- This leg lifts one side of a small walking robot. It rocks up to 10° each way about a fore-and-aft hinge.
- Datum: hinge axis, 28 mm above the floor.
- Hinge: a fixed plastic journal, 5.92 mm in diameter and 6.7 long, between a collar 11 mm across and a washer 9 mm across.
- Drive: a link pulls sideways on a ball stud straight above the hinge. The ball's centre must lie 30.8 mm up, 4.1 above the stud's seat. The stud has an M2 thread 6 mm long.
- A crank turns over the leg. At rest its lowest point is 19.9 mm outboard and 28.4 mm up.
- Foot: 49 mm outboard, on the floor.
- Worst load: 10 N upward at the foot, hence 16 N in the link.
- One design must serve left and right, and be visible in use. 40 a year.

Lever and leg are one flat piece of clear 6 mm acrylic, laser-cut. It fits the 6.7 mm journal even when the sheet is a tenth thick. The 6 mm bore is reamed for a free fit and has a lead-in on both faces, so the same piece turned round serves the other side.

The lever is 8 mm wide and ends 26.7 mm above the hinge, which puts the ball at 30.8. Its top edge is tapped M2, 7 mm deep, for the stud.

The run outboard starts at the lever's top and slopes down, so it passes about 4 mm under the crank at rest. At the knee, 37 mm out, it turns into a shin splayed 12°.

The worst section is where the run leaves the lever: 10 N x 45 mm on a section 6 mm thick and 5.9 high gives 13 MPa. A 3 mm radius fills the corner beneath. An 11 mm boss leaves 2.5 mm round the bore.

CAD program (FreeCAD, mm):

```python
"""Middle leg. About its hinge, with x outboard and y up: a lever rises to the ball stud, and from there the leg runs out under the crank."""

import math
import FreeCAD as App
import Part
from FreeCAD import Vector

THIN, THICK = 3, 6  # cast acrylic sheet
M2 = 2
LEAD_IN = 0.4
DECK_Z = 66
DECK_TOP = DECK_Z + THIN
HIP_X = 40.5
HORN_FACE = 10.6
CRANK_R = 5
PAD_H = 4.5
EAR_Z = DECK_TOP + PAD_H
HORN_Z = EAR_Z - HORN_FACE
LEG_W = 6
MIDDLE_KNEE, MIDDLE_SPLAY = (17, 43), 12
KNEE_IN_R, KNEE_OUT_R, TOE_R = 2, 8, 0.8
BALL_DROP = 4.1
LEG_TAP_DEPTH = 7
LINK_L = 20
MIDDLE_Y = 7  # from the crank's shaft aft to the middle of the leg's thickness
BALL_Z = HORN_Z - BALL_DROP
STUD_Z = BALL_Z - BALL_DROP
HINGE_X, HINGE_Z = HIP_X - math.sqrt(LINK_L ** 2 - (MIDDLE_Y - CRANK_R) ** 2), 28  # under the leg's ball
HINGE_BOSS, HINGE_BORE, LEVER_W = 11, 6, 8


def corners_at(plate, *points):
    """The upright edges of a plate that stand at the given points."""
    middles = [Vector(x, y, THICK / 2) for x, y in points]
    return [e for e in plate.Edges if any(e.CenterOfMass.distanceToPoint(m) < 1e-3 for m in middles)]


def leg_outline(root_z, under, over, knee, splay):
    """Upper run and shin, about a point of the root at root_z. under: where the run's lower edge leaves the root; over: the root's corners from the upper edge on."""
    lean, inner = math.radians(splay), (knee[0], knee[1] - root_z)
    heel = (inner[0] + knee[1] * math.tan(lean), -root_z)
    toe = (heel[0] + LEG_W / math.cos(lean), -root_z)
    fall = math.atan2(under[1] - inner[1], inner[0] - under[0])
    mitre, toward = LEG_W / math.cos((math.pi / 2 - lean - fall) / 2), (math.pi / 2 - fall + lean) / 2
    outer = (inner[0] + mitre * math.cos(toward), inner[1] + mitre * math.sin(toward))
    points = [Vector(x, y, 0) for x, y in (under, inner, heel, toe, outer, *over, under)]
    plate = Part.Face(Part.makePolygon(points)).extrude(Vector(0, 0, THICK))
    plate = plate.makeFillet(KNEE_IN_R, corners_at(plate, inner))
    plate = plate.makeFillet(KNEE_OUT_R, corners_at(plate, outer))
    return plate.makeFillet(TOE_R, corners_at(plate, heel, toe))


LEVER_H = STUD_Z - HINGE_Z

half, knee = LEVER_W / 2, (HIP_X - HINGE_X + MIDDLE_KNEE[0], MIDDLE_KNEE[1])
under, shoulder = (half, LEVER_H - LEG_W), (-half, LEVER_H)
plain = leg_outline(HINGE_Z, under, [(half, LEVER_H), shoulder, (-half, 0), (half, 0)], knee, MIDDLE_SPLAY)

boss = Part.makeCylinder(HINGE_BOSS / 2, THICK)
boss.rotate(Vector(0, 0, 0), Vector(0, 0, 1), 90)  # its seam goes inside the lever
leg = plain.fuse(boss).removeSplitter()
leg = leg.makeFillet(THICK / 2, corners_at(leg, under))
leg = leg.makeFillet(TOE_R, corners_at(leg, shoulder))

# a lead-in on each face, as the right leg is the left one turned round
bore_r = HINGE_BORE / 2
leg = leg.cut(Part.makeCylinder(bore_r, THICK))
leg = leg.cut(Part.makeCone(bore_r + LEAD_IN, bore_r, LEAD_IN))
leg = leg.cut(Part.makeCone(bore_r, bore_r + LEAD_IN, LEAD_IN, Vector(0, 0, THICK - LEAD_IN)))

leg = leg.cut(Part.makeCylinder(M2 / 2, LEG_TAP_DEPTH, Vector(0, LEVER_H, THICK / 2), Vector(0, -1, 0)))

result = leg
Part.show(result)
```
